- Protects four thin PTFE-insulated wires where they pass up through a robot's elbow.
- Datum: top face of a fixed 34 mm flange, on the elbow's axis; mm, up positive.
- The passage below is 10 mm across, through the flange (2 thick), a pulley and a post. It has steps and joints on the way, and opens to 14 mm at −21.5.
- Four M3 screw heads lie flush in the flange on an 18.5 circle. The wires sweep over them.
- A 3 mm steel tube stands on the axis and turns with the forearm. Above the flange it bends outward, its underside 1.5 above the face.
- The forearm turns by 222 degrees, and the wires twist and turn out at the top with it.
- No adhesive, no particles; 300 a year.

The wires rub on whatever surrounds them at every stroke, so the lining should be smooth and slippery. Acetal rod turns well to a thin sleeve.

The sleeve is 22.5 mm long, so it covers every step of the passage and ends 1 mm beyond its lower edge, where the bore opens. An 8.4 mm bore leaves 2.7 mm all round the tube for the wires to twist in; the wall is about 0.7 mm.

At the top, a collar as wide as the flange covers the screw heads. It is only 0.8 mm thick, because the tube sweeps over it with 0.7 mm to spare. The upper mouth is rounded to 1.2 mm where the wires turn out, and the lower one is chamfered.

The top 2.5 mm below the collar is turned to 10.08 mm. It presses through the 2 mm flange and 0.5 mm into the pulley under it, which holds the liner without glue. The rest, at 9.85 mm, slides in freely.

CAD program (FreeCAD, mm):

```python
"""Elbow liner."""

import FreeCAD as App
import Part
from FreeCAD import Vector

PLASTIC_FIT = 0.08
LEAD_IN = 0.4
COLUMN_TOP = 768
ADAPTER_T = 6
LINER_PLAY = 0.15
ARM_Z = COLUMN_TOP + ADAPTER_T
ELBOW_FLOOR = 12
FOREARM_BELT_Z = 825
FOREARM_BELT_W = 6
POST_NECK = 10
POST_HEAD = 9.5
ELBOW_POST_Z = ARM_Z + ELBOW_FLOOR
ELBOW_POST_H = 35.5
FIXED_PULLEY_Z = FOREARM_BELT_Z - 0.5
SMALL_PULLEY_H = FOREARM_BELT_W + 1
FIXED_FLANGE = (34, 2)
JOINT_LINER_BORE, JOINT_LINER_T, JOINT_LINER_LIP, JOINT_LINER_GRIP = 8.4, 0.8, 1.2, 2.5
ELBOW_LINER_Z = FIXED_PULLEY_Z + SMALL_PULLEY_H + FIXED_FLANGE[1]


def disc(d, z0, z1):
    return Part.makeCylinder(d / 2, z1 - z0, Vector(0, 0, z0))


def round_edges(part, d, z):
    rounds = [e for e in part.Edges if isinstance(e.Curve, Part.Circle)]
    return [e for e in rounds if abs(2 * e.Curve.Radius - d) < 0.01 and abs(e.Curve.Center.z - z) < 0.01]


collar = FIXED_FLANGE[0]
length = ELBOW_LINER_Z - ELBOW_POST_Z - ELBOW_POST_H + POST_HEAD + 1

liner = disc(POST_NECK - LINER_PLAY, -length, 0).multiFuse([
    disc(POST_NECK + PLASTIC_FIT, -JOINT_LINER_GRIP, 0),
    disc(collar, 0, JOINT_LINER_T),
]).removeSplitter()
liner = liner.cut(disc(JOINT_LINER_BORE, -length, JOINT_LINER_T))
liner = liner.makeFillet(JOINT_LINER_LIP, round_edges(liner, JOINT_LINER_BORE, JOINT_LINER_T))
liner = liner.makeChamfer(LEAD_IN, round_edges(liner, JOINT_LINER_BORE, -length))

result = liner
Part.show(result)
```
